A robot's camera mast runs on an upright spine and is driven by a ball screw. This part stands on the deck and carries spine, screw and motor. Datum: the screw's axis, y to the rear.

- Deck: M6 threads at (±78, -33) and (±78, 16). An opening 46 mm wide, from y -90.5 to 23, passes the motor's shaft and screw heads and the screw's lower end.
- Spine on top: two ribs, x 40 to 56 each side, y -34 to 4. M6 threads at (±48, -25) and (±48, -5), 4 mm dowels at (±48, -15).
- Screw: two angular contact bearings 12 x 28 x 8, stacked, under a 50 mm cover with M4 screws at (±14, ±14).
- Motor: 40 mm square, standing upright, 30 mm pilot, M4 on a 32.5 mm square, axis at y -67.5. Its belt runs under the deck. It must slide 5.5 mm towards the screw and 1 mm away.
- Two M4 buffers at (±26, 36).
- Loads: 500 N along the screw; 133 N m backwards.
- It is lowered through an opening 244 mm wide behind y -50 and 68 mm wide from there to y -98.
- 200 a year.

Bearings, spine and motor must keep their places to each other, so one piece of 6061 plate holds all three. The bearing seat, the dowel holes and the spine's face are milled in one set-up, which stands the screw parallel to the rails.

The body is 20 mm thick: 16 for the two bearings and 4 for the lip under them. The lip's bore is 24 mm, so 500 N presses on 163 mm², about 3 MPa. Ahead of the body a nose only 6 mm thick carries the motor, so that its shaft reaches the belt below. Slots for pilot and screws let the motor slide in to slip the belt on, and out to tension it.

One dowel has a round hole, the other a slot pointing at it, so their spacing needn't be exact. The 133 N m pulls on the two front deck screws, 77 mm from the rear edge, with 1.7 kN together.

CAD program (CadQuery, mm):

```python
"""Lift foot. It holds the screw's thrust bearings and, on its nose, the motor. The origin lies on the deck, 6 ahead of the screw's axis."""

import cadquery as cq

SIDES = (-1, 1)
PITCH = {2.5: 0.45, 3: 0.5, 4: 0.7, 5: 0.8, 6: 1, 8: 1.25, 12: 1.75}  # ISO metric coarse
CLEAR = {2.5: 2.9, 3: 3.4, 4: 4.5, 5: 5.5, 6: 6.6, 8: 9, 12: 13}
CAP_HEAD = {2.5: 4.5, 3: 5.5, 4: 7, 5: 8.5, 6: 10, 8: 13}
LEAD_IN = 0.5
BELT_SET = 1
LIFT_SLACK = 5.5
DOWEL_D, DOWEL_L = 4, 12  # ISO 2338, in reamed holes
DOWEL_SLOT, DOWEL_DEEP = (5.5, DOWEL_D + 0.02), DOWEL_L / 2 + 1  # length and width of a dowel's slot, and the depth of a blind slot or hole


def mirrored(*points):
    """The points and their twins on the other side."""
    return [(side * x, y) for x, y in points for side in SIDES]


def corners(x, y):
    return mirrored((x, -y), (x, y))


MAST_Y = 100
MAST_D = 100
CARRIAGE_T = 12
CARRIAGE_Y = MAST_Y - MAST_D / 2 - CARRIAGE_T
RAIL_X = 48
SPINE_PINS = mirrored((RAIL_X, -9))
SPINE_ENDS = mirrored((RAIL_X, -19), (RAIL_X, 1))
FOOT_T, FOOT_HALF, FOOT_FRONT, NOSE_HALF, NOSE_T = 20, 87, -35, 28, 6
FOOT_SCREWS = mirrored((78, -27), (78, 22))
BUFFERS = mirrored((26, 42))
SCREW_Y = 6
THRUST_BEARING = (12, 28, 8)
BEARING_COVER_SCREWS = corners(14, 14)
SERVO_PILOT = 30
SERVO_SCREWS = corners(16.25, 16.25)
BELT_PITCH, PULLEY_TEETH, BELT_TEETH = 3, 30, 75  # both pulleys are alike
SERVO_Y = SCREW_Y - BELT_PITCH * (BELT_TEETH - PULLEY_TEETH) / 2


def around(centre, offsets):
    return [(centre[0] + u, centre[1] + v) for u, v in offsets]


def tap_drill(d, depth):
    """Blind thread, down from the origin; the tap drill goes three pitches deeper."""
    core = round(d - PITCH[d], 1)
    deep = depth + 3 * PITCH[d]
    return (
        cq.Workplane("XZ")
        .polyline([(0, 0), (d / 2, 0), (d / 2, -depth), (core / 2, -depth), (core / 2, -deep), (0, -deep - 0.3 * core)])
        .close()
        .revolve(360, (0, 0), (0, 1))
    )


back, tip = CARRIAGE_Y + CARRIAGE_T, SERVO_Y - 25
half = [(NOSE_HALF, tip), (NOSE_HALF, FOOT_FRONT), (FOOT_HALF, FOOT_FRONT), (FOOT_HALF, back)]
bottom = cq.Workplane("XY")
top = cq.Workplane("XY", origin=(0, 0, FOOT_T))

# plate and nose
foot = (
    bottom.polyline(half + [(-x, y) for x, y in half[::-1]])
    .close()
    .extrude(FOOT_T)
    .edges("|Z and (<X or >X or <Y or >Y)")
    .fillet(5)
    .edges(cq.selectors.BoxSelector((-NOSE_HALF - 1, FOOT_FRONT - 1, -1), (NOSE_HALF + 1, FOOT_FRONT + 1, FOOT_T + 1)))
    .fillet(7)
)
foot = foot.cut(
    cq.Workplane("XY", origin=(-FOOT_HALF, tip, NOSE_T)).box(
        2 * FOOT_HALF, FOOT_FRONT - tip, FOOT_T - NOSE_T, centered=False
    )
)

# bearing seat with a lead-in
foot = (
    foot.copyWorkplane(top)
    .pushPoints([(0, SCREW_Y)])
    .cboreHole(24, THRUST_BEARING[1], 2 * THRUST_BEARING[2])
    .faces(">Z")
    .edges(cq.selectors.RadiusNthSelector(-1))
    .chamfer(LEAD_IN)
)

# motor slots, to set the belt
slot_y = SERVO_Y + (LIFT_SLACK - BELT_SET) / 2
travel = LIFT_SLACK + BELT_SET
pilot = SERVO_PILOT + 0.1
foot = (
    foot.copyWorkplane(bottom)
    .pushPoints([(0, slot_y)])
    .slot2D(pilot + travel, pilot, 90)
    .cutBlind(NOSE_T)
    .pushPoints(around((0, slot_y), SERVO_SCREWS))
    .slot2D(CLEAR[4] + travel, CLEAR[4], 90)
    .cutBlind(NOSE_T)
)

# screws; those of the spine are sunk from below
foot = (
    foot.copyWorkplane(top)
    .pushPoints(FOOT_SCREWS + SPINE_ENDS)
    .hole(CLEAR[6])
    .copyWorkplane(bottom)
    .pushPoints(SPINE_ENDS)
    .circle((CAP_HEAD[6] + 1) / 2)
    .cutBlind(7)
)

# The second dowel of a pair lies in a slot that points at the first: it sets the angle, whatever their distance.
foot = (
    foot.copyWorkplane(top)
    .pushPoints(SPINE_PINS[:1])
    .hole(DOWEL_D)
    .pushPoints(SPINE_PINS[1:])
    .slot2D(*DOWEL_SLOT)
    .cutBlind(-DOWEL_DEEP)
)

# threads for the bearing cover and the buffers
thread = tap_drill(4, 10).val()
for x, y in around((0, SCREW_Y), BEARING_COVER_SCREWS) + BUFFERS:
    foot = foot.cut(cq.Workplane(obj=thread.translate(cq.Vector(x, y, FOOT_T))))

result = foot
```
